We need the shell of a robot's largest joint, 1,200 a year. The joint axis is z, from the middle of the output seam.

From the mouth it takes:
- a Ø142 seal, then a Ø142 gear whose rear face rests at z = 59, held by twelve M5 on Ø132;
- a Ø94 stator, z = 64 to 94;
- a 42 x 7 mm bearing at z = 100.5;
- a brake pin, Ø6 and 11 mm long below its collar, at radius 50.5 and 240°. The collar rests at z = 109, with an 8 mm spring under the pin. This lifts it between the arms of a Ø96 star, which turns with the motor shaft, its underside at z = 111.3;
- a circuit board, underside at z = 122, held down by six M3 studs at radius 67, every 60° from 30°.

The next link clamps on along x, at z = 88, with its seam centred 93.3 mm out: sixteen face teeth, the one toward the lid wider, and a Ø125 lip. The lid's seat crosses the axis at z = 144 and rises 16° toward that link.

Motor leads must reach the board, and supply wires the side opening. Covering rings are Ø150. Worst torque or bending is 677 Nm. IP54, visible.

A Ø142 gear inside a Ø150 skin leaves a 4 mm wall, which gravity die casting in A356 fills well. Milling from solid would waste most of the block, and pressure die casting is hard to pay for at 1,200 a year.

Gear, stator and bearing step down in size from the mouth, so their seats are bored in one chucking and stay in line. The gear's shoulder is 15 mm thick, for M5 threads 10.3 mm deep.

Behind it the stator sits in its own barrel with a 4 mm wall. A sand core leaves the space around the barrel free for wires, down to the side port. A Ø7 hole lets the motor leads out. Ribs tie the barrel to the skin, posts carry the board, and a 13 mm boss holds the pin's reamed bore.

The port's neck is 6.5 mm thick. At 677 Nm it bears about 11 MPa, so casting and clamp set its thickness. A blend runs from skin to port. Machined faces are cast with 1.5 mm of stock, and the outside is powder coated.

The model, in CadQuery:

```python
"""Large housing."""

import math
import cadquery as cq


def sin(angle):
    return math.sin(math.radians(angle))


def cos(angle):
    return math.cos(math.radians(angle))


def tan(angle):
    return math.tan(math.radians(angle))


WRIST_OFFSET = 174.15
WRIST_STEP = 119.85
ELBOW_STEP = 127
SHOULDER_STEP = WRIST_OFFSET + ELBOW_STEP - WRIST_STEP
PITCH = {3: 0.5, 5: 0.8}
DRILL_POINT = 140
SKIN_STEP = 0.4  # the port's skin lies this much inside the covering ring
SEAM_EDGE = 0.6  # the chamfer of the housings beside each ring
FLANK = 30  # of teeth and clamp faces
RIM = 2.75  # half the width of both lips together
LIP_HEIGHT = 2.5
POCKET_FACE = 1.15
POCKET_DEPTH, KEY_POCKET_DEPTH = 2.4, 3.2  # one wider tooth sets the orientation
NECK_ROOT = 1  # the chamfer between a neck and its shoulder

# cored: in the cast neck; seam_wall: the cast shoulder behind it
r, gap, teeth, cored, seam_wall = 75, 7, 16, 53.5, 7
lip = r - 12.5
neck = lip - LIP_HEIGHT

POST, POST_INSET = 8, 8
BEARING_WIDTH, BEARING_LIP = 7, 1.5
GEAR_SCREWS = 12
WINDING_GAP = 1
PIN = 4
PIN_BELOW = 11
PIN_SPRING = 8
PIN_SHANK = 6
PIN_BOSS = 13
CODE_SEAT = 10
CODE_RING = 1.6
CODE_GAP = 1.4
SPACER_STUD = 7.5
GLUE = 0.03
LEAD_WAY = 7
SEAT_PLAY = 0.012

out, seat, tilt, top = 88, 144, 16, 179
port = SHOULDER_STEP - out
posts = (30, 90, 150, 210, 270, 330)
wall, rib, floor_thick, back, pin_at = 4, 4, 15, 17, 240
gear, gear_length, gear_circle, spline_width = 142, 42, 132, 14
bolt, gear_screw = 5, 35
stator, stack, end_turns, winding, bearing = 94, 30, 4, 6, 42

# the heights of the stack
shoulder = back + gear_length
floor = shoulder + floor_thick
stack_to = shoulder + WINDING_GAP + end_turns + stack
rear_bearing = stack_to + winding + 0.5
lead_way = rear_bearing - LEAD_WAY / 2
deck = rear_bearing + BEARING_WIDTH + BEARING_LIP
post_top = deck + CODE_SEAT + CODE_RING + CODE_GAP
barrel = stator / 2 + wall
pin_r = stator / 2 + 3.5
post_r = r - POST_INSET
CAST_STOCK = 1.5


def polar(radius, angle, z=0):
    return (radius * cos(angle), radius * sin(angle), z)


def upright(z):
    return cq.Workplane(cq.Plane(origin=(0, 0, z), xDir=(-1, 0, 0), normal=(0, 0, 1)))


def sideways():
    return cq.Workplane(cq.Plane(origin=(0, 0, out), xDir=(0, 0, -1), normal=(1, 0, 0)))


def turned(profile):
    return cq.Workplane("XZ").polyline(profile).close().revolve(360, (0, 0, 0), (0, 1, 0))


def hole(d, depth):
    """A hole from its mouth."""
    return turned([(0, 0), (d / 2, 0), (d / 2, depth), (0, depth + d / 2 / tan(DRILL_POINT / 2))])


def tapped(d, depth):
    core, end = d - PITCH[d], depth + 2 * PITCH[d]
    return turned([(0, 0), (d / 2, 0), (d / 2, depth), (core / 2, depth), (core / 2, end), (0, end + core / 2 / tan(DRILL_POINT / 2))])


def downward(cutter):
    return cutter.rotate((0, 0, 0), (1, 0, 0), 180)


NECK = RIM + LIP_HEIGHT * tan(FLANK)
port_frame = cq.Location(cq.Plane(origin=(port, 0, out), xDir=(0, 0, 1), normal=(1, 0, 0)))


def port_waste():
    """What is turned off a cast port."""
    return turned([
        (r + 1, -gap - SEAM_EDGE), (r - SKIN_STEP, -gap - SEAM_EDGE), (r - SKIN_STEP - SEAM_EDGE, -gap),
        (neck + NECK_ROOT, -gap), (neck, NECK_ROOT - gap), (neck, -NECK), (lip, -RIM), (lip, POCKET_FACE),
        (0, POCKET_FACE), (0, POCKET_FACE + 5), (r + 1, POCKET_FACE + 5)])


def tooth_wedge(angle, depth):
    half = (depth + 0.5) / tan(FLANK)
    return (
        cq.Workplane(cq.Plane(origin=polar(cored - 3, angle), xDir=polar(1, angle + 90), normal=polar(1, angle)))
        .polyline([(0, POCKET_FACE - depth), (half, POCKET_FACE + 0.5), (-half, POCKET_FACE + 0.5)])
        .close()
        .extrude(lip - cored + 4)
    )


def port_blend(way):
    """The blend between the outer skin and the port, above (1) or below (-1): tight in the crotch, wide on the flanks, running out at the sides."""
    sunk = 0.25
    sections = []
    for angle in range(-84, 85, 6):
        y, z = (r - SKIN_STEP - sunk) * sin(angle), (r - SKIN_STEP - sunk) * cos(angle)
        x = math.sqrt((r - sunk) ** 2 - y * y)
        limits = [port - gap - x, 0.5 * z] + [out - gap - z + 0.5] * (way < 0)
        radius = sum(limit ** -3 for limit in limits) ** (-1 / 3)
        points = [(0, radius), (radius * (1 - cos(45)),) * 2, (radius, 0), (radius, -2), (-2, -2), (-2, radius)]
        points = [(x + a, out + way * (z + b)) for a, b in points]
        section = (
            cq.Workplane("XZ").workplane(offset=y)
            .moveTo(*points[0])
            .threePointArc(points[1], points[2])
            .lineTo(*points[3])
            .lineTo(*points[4])
            .lineTo(*points[5])
            .close()
        )
        sections.append(section.val())
    return cq.Solid.makeLoft(sections)


def housing_skin():
    """The outside of the casting, with stock on its mouth and port."""
    return (
        upright(gap - CAST_STOCK).circle(r).extrude(top)
        .union(sideways().circle(r - SKIN_STEP).extrude(port - gap + CAST_STOCK))
        .union(port_blend(1))
        .union(port_blend(-1))
        .union(
            sideways().workplane(offset=port - gap)
            .circle(lip + CAST_STOCK)
            .extrude(gap + POCKET_FACE + CAST_STOCK)
        )
    )


def housing_islands():
    """Motor barrel, its ribs, the boss of the brake pin and the posts for the board."""
    base = cq.Workplane("XY", origin=(0, 0, floor))
    islands = base.circle(barrel).extrude(deck - floor)
    islands = islands.union(
        cq.Workplane("XY", origin=(0, 0, floor))
        .transformed(rotate=(0, 0, pin_at))
        .center(pin_r / 2, 0)
        .slot2D(pin_r + PIN_BOSS, PIN_BOSS)
        .extrude(deck - floor)
    )
    for angle in posts:
        spoke = cq.Workplane("XY", origin=(0, 0, floor)).transformed(rotate=(0, 0, angle))
        islands = islands.union(spoke.center(r / 2, 0).rect(r, rib).extrude(deck - floor))
        spoke = cq.Workplane("XY", origin=(0, 0, floor)).transformed(rotate=(0, 0, angle))
        islands = islands.union(
            spoke.center(post_r + POST_INSET / 2, 0)
            .slot2D(POST_INSET + POST, POST)
            .extrude(post_top + CAST_STOCK - floor)
        )
    return islands


def housing_room():
    """What the core leaves free: the wire way round the motor barrel, and the port."""
    inside, chamber_end = r - wall, port - gap - seam_wall
    return (
        sideways().circle(inside - SKIN_STEP).extrude(chamber_end)
        .cut(cq.Workplane("XY").box(2 * port, 2 * math.sqrt(r ** 2 - (chamber_end - 5) ** 2), 2 * floor))
        .union(sideways().circle(cored).extrude(port + POCKET_FACE + CAST_STOCK))
        .cut(upright(-floor).circle(r).extrude(2 * floor))
        .union(upright(floor).circle(inside).extrude(top - floor))
        .cut(housing_islands())
    )


def housing_bore():
    """Seats of seal and gear, stator and rear bearing, from the mouth inward."""
    steps = [(gear / 2, shoulder), (stator / 2 + GLUE, stack_to), (stator / 2 - 1, rear_bearing),
             (bearing / 2 + SEAT_PLAY, rear_bearing + BEARING_WIDTH), (bearing / 2 - 2, deck + CAST_STOCK + 1)]
    points, z = [], gap
    for k, (radius, to) in enumerate(steps):
        lead_in = 0.5 * (k in (0, 1, 3))
        points += [(radius + lead_in, z)] * bool(lead_in) + [(radius, z + lead_in), (radius, to)]
        z = to
    return points


board_recess = r - wall + 0.4

part = housing_skin().cut(housing_room())

# lid seat
above_seat = (
    cq.Workplane(cq.Plane(origin=(0, 0, seat), xDir=(cos(tilt), 0, sin(tilt)), normal=(-sin(tilt), 0, cos(tilt))))
    .rect(6 * r, 6 * r)
    .extrude(2 * r)
)
part = part.cut(above_seat)

# mouth, bores and board recess
bore = housing_bore()
part = part.cut(turned([
    (0, 0), (r + 2, 0), (r + 2, gap + SEAM_EDGE + 0.2), (r + 0.2, gap + SEAM_EDGE + 0.2), (r - SEAM_EDGE, gap),
    *bore, (0, bore[-1][1])]))
part = part.cut(upright(post_top).circle(board_recess).extrude(top - post_top))

# port
part = part.cut(cq.Workplane(obj=port_waste().val().moved(port_frame)))
for k in range(teeth):
    wedge = tooth_wedge(k * 360 / teeth, POCKET_DEPTH if k else KEY_POCKET_DEPTH)
    part = part.cut(cq.Workplane(obj=wedge.val().moved(port_frame)))

# gear screws
grip = gear_length - spline_width - 2
gear_hole = tapped(bolt, gear_screw - grip + 1.3)
for k in range(GEAR_SCREWS):
    part = part.cut(gear_hole.translate(polar(gear_circle / 2, 15 + k * 360 / GEAR_SCREWS, shoulder)))

# posts
post_hole = downward(tapped(3, SPACER_STUD + 1))
for angle in posts:
    part = part.cut(post_hole.translate(polar(post_r, angle, post_top)))

# brake pin and its spring
pin_mouth = polar(pin_r, pin_at, deck)
part = part.cut(downward(hole(PIN, PIN_BELOW + PIN_SPRING)).translate(pin_mouth))
part = part.cut(downward(hole(PIN_SHANK, PIN_BELOW + 0.2 + 1)).translate(pin_mouth))

# leads
part = part.cut(cq.Workplane("YZ", origin=(barrel, 0, lead_way)).circle(LEAD_WAY / 2).extrude(-(wall + 2)))

result = part
```
